This motor frame, needed 20,000 times a year, holds a stator concentric with its rotor across a 0.35 mm gap, takes 30 N m torque peaks and sheds about 180 W into air blown along it. Measured back from the front shield's shoulder, the 161.09 mm stator core enters from the front and sits from 35 to 120 mm; the rear shield's shoulder is at 190 mm, and both shields have 161.4 mm spigots 5 mm long. A steel base cradles the frame at 82.5 mm radius from 17.5 to 182.5 mm, with a notch 72 mm wide underneath from 171.5 mm back, the top takes a 20 mm grommet at 163 mm, an M5 earth screw at 138 mm and M4 screws 28° to each side at 125.5 and 167.5 mm, two 2.5 mm nameplate pins go in at 127 mm, 39.5° and 107.5° round from the top, anticlockwise seen from the front, and condensate must drain from both end spaces.

Three round parts must share one axis, so the tube is rolled from 2.5 mm DC01 sheet, seam-welded, and bored only after the base is welded on. That cuts away the weld distortion. The stator seat and front register are one cut, and the rear register is cut from that seat.

The seat is 161 mm, 0.09 mm under the core. Holding 30 N m takes 30,000 / (0.12 × 2π × 80.5² × 85) = 0.07 MPa of contact pressure, and the fit stresses the shell to at most 205,000 × 0.09 / 161 = 115 MPa. A 0.5 mm shoulder at 120 mm stops the core.

The registers are 161.4 mm, so the core passes the front one with 0.15 mm all round. They are 6 mm deep, so the 5 mm spigots do not bottom. Boring leaves 2 mm of wall at the core and 1.8 mm at the registers. A 3 mm weep hole underneath drains each end space.

The model, in build123d:

```python
"""Shell. Rolled and seam-welded underneath. Once the base is welded on, it is bored for the stator and the shields.

The motor's axis is z, pointing to the front, and x is up. The front shield's shoulder is at z = -42.
Angles run from the top, anticlockwise seen from the front.
"""

from math import cos, radians, sin
from build123d import *

SHELL_R, SHELL_SHEET, SHELL_FRONT, SHELL_REAR = 82.5, 2.5, -42, -232
SEAT_R, SPIGOT_R, SPIGOT_LONG = 80.5, 80.7, 5  # spigots js6 in H7, drawn home by the bolts; the core passes the register clear
LEAD_HOLE, LEAD_Z = 20, -205
GROUND_Z = -180
GROUND_D = 5
DRAIN_D, DRAIN_ANGLE, DRAINS = 3, 185, (-53, -220)  # a weep hole in each end space, beside the seam
CHAMFER = 0.5
CORE_FRONT = -77
CORE_LONG = 85
CORE_LEAD = 2
CORE_REAR = CORE_FRONT - CORE_LONG
REAR_BORE = [(SPIGOT_R + CHAMFER, 0), (SPIGOT_R, CHAMFER), (SPIGOT_R, SPIGOT_LONG + 1)]  # radius and depth
FRONT_BORE = [*REAR_BORE, (SEAT_R, SPIGOT_LONG + 1 + CORE_LEAD), (SEAT_R, SHELL_FRONT - CORE_REAR)]
BOX_X = -167.5
FLANGE_ANGLE = 28
NOTCHES = (-42, 0, 42)
SCREW_D = 4
PLATE_Z = -169
PLATE_ANGLE = 73.5
PIN_D = 2.5
PIN_SPREAD = 34


def polar(r, angle):
    return r * cos(radians(angle)), r * sin(radians(angle))


def radial(r, angle, z):
    """A place on the cylinder of radius r: its z points outward, its x along the motor."""
    return Plane((*polar(r, angle), z), x_dir=(0, 0, 1), z_dir=(*polar(1, angle), 0)).location


def turned(points, radius=0):
    """A solid of revolution through (r, z) points, its corners rounded if a radius is given."""
    with BuildPart() as body:
        with BuildSketch(Plane.XZ) as section:
            Polygon(*points, align=None)
            if radius:
                fillet([v for v in section.vertices() if v.X > 0], radius)
        revolve(axis=Axis.Z)
    return body.part


def ring(inner, outer, z0, z1, radius=0):
    return turned([(inner, z0), (outer, z0), (outer, z1), (inner, z1)], radius)


BOX_SCREWS = [(side * FLANGE_ANGLE, BOX_X + x) for side in (1, -1) for x in NOTCHES[:2]]
PIN_ANGLES = (PLATE_ANGLE - PIN_SPREAD, PLATE_ANGLE + PIN_SPREAD)

with BuildPart() as shell:
    add(ring(SHELL_R - SHELL_SHEET, SHELL_R, SHELL_REAR, SHELL_FRONT))
    for end, way, bore in ((SHELL_FRONT, -1, FRONT_BORE), (SHELL_REAR, 1, REAR_BORE)):
        add(turned([(r, end + way * deep) for r, deep in ((0, 0), *bore, (0, bore[-1][1]))]), mode=Mode.SUBTRACT)
    with Locations(radial(SHELL_R, 0, LEAD_Z)):
        Hole(LEAD_HOLE / 2, 6)
    with Locations(radial(SHELL_R, 0, GROUND_Z)):
        Hole(GROUND_D / 2, 4)
    with Locations(*[radial(SHELL_R, DRAIN_ANGLE, z) for z in DRAINS]):
        Hole(DRAIN_D / 2, 4)
    with Locations(*[radial(SHELL_R, a, z) for a, z in BOX_SCREWS]):
        Hole(SCREW_D / 2, 4)
    with Locations(*[radial(SHELL_R, a, PLATE_Z) for a in PIN_ANGLES]):
        Hole(PIN_D / 2, 4)

result = shell.part
```
